Job: hold a depth camera that looks up in front of a mobile robot, so that it sees obstacles at the height of the robot's tower. One a robot, 400 a year.

All sizes are from the outer face of the front wall, at the line of two M4 nuts set in it, 44 apart. The middle of the camera's back must lie 41 in front of the wall and 96 below that line, with the camera looking 35° above level. The camera is 90 wide, 25 high and 25 deep, weighs 75 g, and has two M3 threads in its back, 45 apart.

A second camera's bracket uses the same two screws and lies flat on the front of yours, from 8 above the line to 22 below. Further down it and its camera fill the space beyond 37 from the wall, to 66 below the line.

Dry, inside a cover; the robot shakes a little as it drives.

The load is under 1 N, so position and stiffness set the shape. A strip of 3 mm aluminium 5052, laser cut and 64 wide, needs only one bend. The upper part lies flat on the wall. The lower part leans out by 35° from the vertical, which is square to the camera's view, so the camera screws flat on to it.

The bend lies 42 mm below the screw line. The other bracket therefore has a flat seat, and the sloping part passes behind and under that bracket's camera. The strip ends 12 mm past the camera's middle, about level with its lower edge.

The wall holes are 4.8 mm for M4 and the camera holes 3.4 mm for M3. The bracket is tumbled and powder coated black.

CAD program (CadQuery, mm):

```python
"""Upward bracket. Lies between the wall and the other camera's bracket, on the same two screws.
y counts forward from the wall's outer face, z up from the floor: the screw line is at z = 328."""

from math import cos, radians, sin, tan
import cadquery as cq

MID_Y = 20  # MID_Y + WAIST_Y is the outer face of the front wall, ahead of the drive axle
WAIST_Y = 365
BRACKET_T = 3
BRACKET_SCREW_X = 22
BRACKET_SCREW_Z = 336
CAMERA_SCREW_X = 22.5
CAMERA_BRACKET_W = 64
UPWARD_BACK, UPWARD_Z, UPWARD_TILT = 426, 232, 35  # this bracket's camera sees from 6 to 64 degrees above the level: the tower's whole height from 0.7 m ahead


def tand(angle):
    return tan(radians(angle))


SIDES = (-1, 1)
UPWARD_PLACE = cq.Plane(
    origin=(0, UPWARD_BACK - MID_Y - WAIST_Y, UPWARD_Z),
    xDir=(1, 0, 0),
    normal=(0, cos(radians(UPWARD_TILT)), sin(radians(UPWARD_TILT))),
)  # from the front wall

top = BRACKET_SCREW_Z - 8
foot_front = UPWARD_PLACE.toWorldCoords((0, 12, 0))
foot_back = UPWARD_PLACE.toWorldCoords((0, 12, -BRACKET_T))
bend_front = foot_front.z + (foot_front.y - BRACKET_T) / tand(UPWARD_TILT)
bend_back = foot_back.z + foot_back.y / tand(UPWARD_TILT)

# the folded sheet, with an inside radius of one thickness
sheet = (
    cq.Workplane("YZ")
    .polyline([
        (0, top + 8),
        (0, bend_back),
        (foot_back.y, foot_back.z),
        (foot_front.y, foot_front.z),
        (BRACKET_T, bend_front),
        (BRACKET_T, top + 8),
    ])
    .close()
    .extrude(CAMERA_BRACKET_W / 2, both=True)
    .edges(cq.selectors.NearestToPointSelector((0, BRACKET_T, bend_front)))
    .fillet(BRACKET_T)
    .edges(cq.selectors.NearestToPointSelector((0, 0, bend_back)))
    .fillet(2 * BRACKET_T)
)

wall_holes = (
    cq.Workplane("XZ")
    .pushPoints([(s * BRACKET_SCREW_X, top) for s in SIDES])
    .circle(2.4)
    .extrude(-BRACKET_T)
)
camera_holes = (
    cq.Workplane(UPWARD_PLACE)
    .pushPoints([(s * CAMERA_SCREW_X, 0) for s in SIDES])
    .circle(1.7)
    .extrude(-2 * BRACKET_T)
)

result = sheet.cut(wall_holes).cut(camera_holes)
```
